On each side of a tracked mower's frame, a spring strut pulls forward on a pivot stud. The part wanted holds that stud, ties the upper frame tubes together and takes some light fittings. Datum: the stud's axis; distances rearward and up or down.

- Stud: 12 mm spigot, welded in. The strut's eye is centred 30 mm outboard of the tubes' outer faces. Its spring pulls up to 540 N; with the damper that slows the head's fall, the strut pulls about 1400 N.
- Tubes to weld to, outer faces flush: a 30 mm cross tube's end at stud height and the 30 mm post under it, both centred 90 back; a 30 mm rail with a cross tube's end behind it, at stud height from 105 to 590 back; a 60 mm wide post from 530 to 590 back, below the rail.
- A horizontal gusset meets the inner face 9 above the stud, from 18 ahead to 75 back. Its inboard edge is welded to a frame rail.
- M6 fittings: 378 and 402 back at stud height, where 16 mm holes through the rail let the nuts in; 146 back, 84 down; 335, 412 and 442 back, 55 down; 516 back, 51 down.
- A moving track passes 139 below.
- On the left side, a hot 32 mm tailpipe passes out under the plate, centred 18 back, 53 down.
- 600 a year, outdoors.

All the tubes end in one plane, so a single flat plate can lie against them. I laser-cut it from 4 mm S235, which gives the outline and every hole in one step and welds well to the tubes.

Ahead of the post the plate narrows to a tongue about 30 mm deep, which clears the tailpipe by 22 mm, with a 12.3 mm hole for the stud. The strut pulls 28 mm outside the plate's middle: 1400 × 28 = 39 N m, flatwise. On 30 × 4 mm that would be 490 MPa before counting the hole, twice the yield of S235. The gusset takes this moment in its own plane and into the rail, so the plate needn't be thicker, but it mustn't be used without the gusset.

Behind the post the lower edge drops to 99 mm below the stud, to reach the low M6 holes, and still clears the track by at least 40 mm. It then rises to 65 mm below. The M6 holes are 6.6 mm, and nuts behind them do the holding.

CAD program (OpenSCAD, mm):

```openscad
// Flank.
//
// Points are (x, z) from the machine's datum, x rearward and z up; a third number rounds that corner.
// The stud's axis is at STRUT_FRAME, and the finished plate has its origin there, at half its thickness.

$fn = 96;

CLEAR_6 = 6.6;  // ISO 273 clearance hole
DECK_Z = 550;
TUBE = 30;
RAIL_Z = DECK_Z - TUBE / 2;
REAR_X = 1060;
FLANK_T = 4;
LASHING = [986, 484];
FLANK_OUTLINE = [
    [448, 520, 6], [448, 550, 6], [575, 556], [1000, 562, 20], [REAR_X, 550, 6],
    [REAR_X, 470, 4], [800, 470, 30], [578, 436, 4], [578, 520, 4]
];
FLANK_WINDOW = [[586, 486, 4], [608, 489, 4], [608, 516, 4], [586, 516, 4]];
APRON_SCREWS = [[616, 451], [805, 480]];
TAIL_APRON_SCREWS = [[882, 480], [912, 480]];
BUMPER_BOLTS = [848, 872];
STRUT_FRAME = [470, 535];
eps = 0.01;

function xy(p) = [p[0], p[1]];
function unit(v) = v / norm(v);

// The points of an arc of radius r at a corner, between the unit directions into and out of it.
function arc(spot, r, in, out) =
    let (
        turn = atan2(cross(in, out), in * out),
        centre = spot + unit(out - in) * r / cos(turn / 2),
        start = atan2(in[1], in[0]) - 90 * sign(turn),
        steps = max(2, ceil($fn * abs(turn) / 360))
    )
    [for (i = [0 : steps])
        let (a = start + turn * i / steps)
        centre + r * [cos(a), sin(a)]];

// Lines through the points, with an arc at each corner that has a radius.
function path(points) =
    let (n = len(points))
    [for (k = [0 : n - 1])
        let (
            point = points[k],
            spot = xy(point),
            in = unit(spot - xy(points[(k + n - 1) % n])),
            out = unit(xy(points[(k + 1) % n]) - spot)
        )
        each len(point) < 3 ? [spot] : arc(spot, point[2], in, out)];

module outline(points) {
    polygon(path(points));
}

module holes(d, centres) {
    for (c = centres)
        translate([c[0], c[1], -FLANK_T / 2 - eps])
            cylinder(d = d, h = FLANK_T + 2 * eps);
}

module flank() {
    rotate([90, 0, 0])
        translate([-STRUT_FRAME[0], -STRUT_FRAME[1], 0])
            difference() {
                linear_extrude(height = FLANK_T, center = true)
                    outline(FLANK_OUTLINE);
                linear_extrude(height = FLANK_T + 2 * eps, center = true)
                    outline(FLANK_WINDOW);
                holes(12.3, [STRUT_FRAME]);
                holes(CLEAR_6, concat(APRON_SCREWS, TAIL_APRON_SCREWS, [LASHING],
                                      [for (x = BUMPER_BOLTS) [x, RAIL_Z]]));
            }
}

flank();
```
